Behind the powered wrist of a prosthetic arm, one part must hold a bearing's outer ring in place, carry a small gear motor and carry a fixed contact post. Heights count down from the bearing's lower face. The bearing's 41 mm seat goes on for 1 mm to the wrist collar's end face, which has three M2.5 threads on a 23.8 mm radius. Below the bearing turn a gear 29.6 mm across, down to 4.3 mm, a retaining ring 18.1 mm across, to 5.3 mm, and a 12 mm spigot, to 6.8 mm. The motor's axis is 18 mm off centre; its pinion is 8.8 mm across and reaches 4.6 mm, and its face has a 4 mm boss and two M1.6 threads 9 mm apart. The post is 5.46 mm thick, on the wrist's axis. The cover round it all is 55 mm inside; the motor gives 0.24 N m at most. 150 a year.

Nearly everything here is round about one axis, so the mount is turned from 6061-T6 bar and then milled for the motor. The loads are small; alignment matters.

A 40.96 mm pilot, 1 mm high, enters the bearing's own seat. It centres the mount, and with it the motor's gear distance, and its face keeps the outer ring in. The rim is 53 mm across, 1 mm clear of the cover all round, and takes three M2.5 screws.

The inside steps down with the turning parts: 36.4 mm wide to 5 mm for the gear, 20 mm to 6 mm for the retaining ring, 13 mm to 7.1 mm for the spigot. A 15 × 10 mm slot gives the pinion 0.6 mm at its sides.

Under the pinion a 2.5 mm floor remains. The motor hangs below it, centred by its boss in a 4 mm hole and held by two countersunk screws. A 16 mm boss deepens the post's bonded seat to 2.9 mm.

The model, in FreeCAD:

```python
"""Rotator mount. z points up along the wrist's axis; the bearing's lower face lies at z = -14."""

import math

import FreeCAD as App
import Part
from FreeCAD import Vector

SUNK_HEAD = {1.6: 3}
CLEAR = {1.6: 1.8, 2.5: 2.7}
RUN = 0.04
ROOM = 0.3
LEAD = 0.3
UP = Vector(0, 0, 1)
DOWN = Vector(0, 0, -1)


def polar(radius, angle):
    return radius * math.cos(math.radians(angle)), radius * math.sin(math.radians(angle))


def centres(a, b):
    return a[0] * (a[1] + b[1]) / 2


COLLAR_END = -15
MOUNT_D = 53
WRIST_BEARING = (25, 41, 8, 30.6)
BEARING_Z = -14
MOUNT_SCREWS = ((5, 125, 245), 23.8)
WRIST_PINION = (0.6, 12)  # module, teeth
WRIST_GEAR = (0.6, 48)
ROTATOR_WAY = 190
ROTATOR_AT, MOUNT_FLOOR, ROTATOR_SCREWS = polar(centres(WRIST_PINION, WRIST_GEAR), ROTATOR_WAY), (-21.5, -19), 4.5
SPIGOT = (12, -20.8)
POST_D = 5.5
POST_SEAT = -24
WELLS = [(20, -20), (13, SPIGOT[1] - ROOM)]  # in the rotator's mount, for the circlip and the spigot's end

ROTATOR = App.Placement(Vector(*ROTATOR_AT, MOUNT_FLOOR[0]), App.Rotation(UP, ROTATOR_WAY + 90))
PILOT_D = WRIST_BEARING[1] - RUN

# Corners (diameter, z) of the turned outlines, with their edges broken
MOUNT = [
    (16 - 2 * LEAD, POST_SEAT),
    (16, POST_SEAT + LEAD),
    (16, MOUNT_FLOOR[0]),
    (MOUNT_D - 2 * LEAD, MOUNT_FLOOR[0]),
    (MOUNT_D, MOUNT_FLOOR[0] + LEAD),
    (MOUNT_D, COLLAR_END - LEAD),
    (MOUNT_D - 2 * LEAD, COLLAR_END),
    (PILOT_D, COLLAR_END),
    (PILOT_D, BEARING_Z - LEAD),  # its pilot enters the bearing's seat
    (PILOT_D - 2 * LEAD, BEARING_Z),
]
MOUNT_BORE = [(POST_D + 2 * LEAD, POST_SEAT), (POST_D, POST_SEAT + LEAD), (POST_D, BEARING_Z)]


def mount_recess():
    height = BEARING_Z - MOUNT_FLOOR[1]
    disc = Part.makeCylinder(18.2, height, Vector(0, 0, MOUNT_FLOOR[1]))
    length, width = 15, 10
    x, r = (length - width) / 2, width / 2
    z = MOUNT_FLOOR[1] - MOUNT_FLOOR[0]
    outline = Part.Wire([
        Part.LineSegment(Vector(-x, -r, z), Vector(x, -r, z)).toShape(),
        Part.Arc(Vector(x, -r, z), Vector(x + r, 0, z), Vector(x, r, z)).toShape(),
        Part.LineSegment(Vector(x, r, z), Vector(-x, r, z)).toShape(),
        Part.Arc(Vector(-x, r, z), Vector(-x - r, 0, z), Vector(-x, -r, z)).toShape(),
    ])
    slot = Part.Face(outline).extrude(Vector(0, 0, height))
    return disc.fuse(slot.transformed(ROTATOR.toMatrix())).removeSplitter()


section = [Vector(d / 2, 0, z) for d, z in MOUNT + MOUNT_BORE[::-1]]
mount = Part.Face(Part.makePolygon(section + section[:1])).revolve(Vector(0, 0, 0), UP, 360)

for d, z in WELLS:
    mount = mount.cut(Part.makeCylinder(d / 2, BEARING_Z - z, Vector(0, 0, z)))
mount = mount.cut(mount_recess())

# Countersunk screws and reamed hole in the rotator's floor
d, sink = CLEAR[1.6], SUNK_HEAD[1.6] + 0.1
for way in (-1, 1):
    at = ROTATOR.multVec(Vector(way * ROTATOR_SCREWS, 0, MOUNT_FLOOR[1] - MOUNT_FLOOR[0]))
    mount = mount.cut(Part.makeCylinder(d / 2, 3, at, DOWN))
    mount = mount.cut(Part.makeCone(sink / 2, d / 2, (sink - d) / 2, at, DOWN))
mount = mount.cut(Part.makeCylinder(4 / 2, 3, Vector(*ROTATOR_AT, MOUNT_FLOOR[1]), DOWN))

for a in MOUNT_SCREWS[0]:
    at = Vector(*polar(MOUNT_SCREWS[1], a), MOUNT_FLOOR[0])
    mount = mount.cut(Part.makeCylinder(CLEAR[2.5] / 2, 7, at, UP))

result = mount.removeSplitter()
Part.show(result)
```
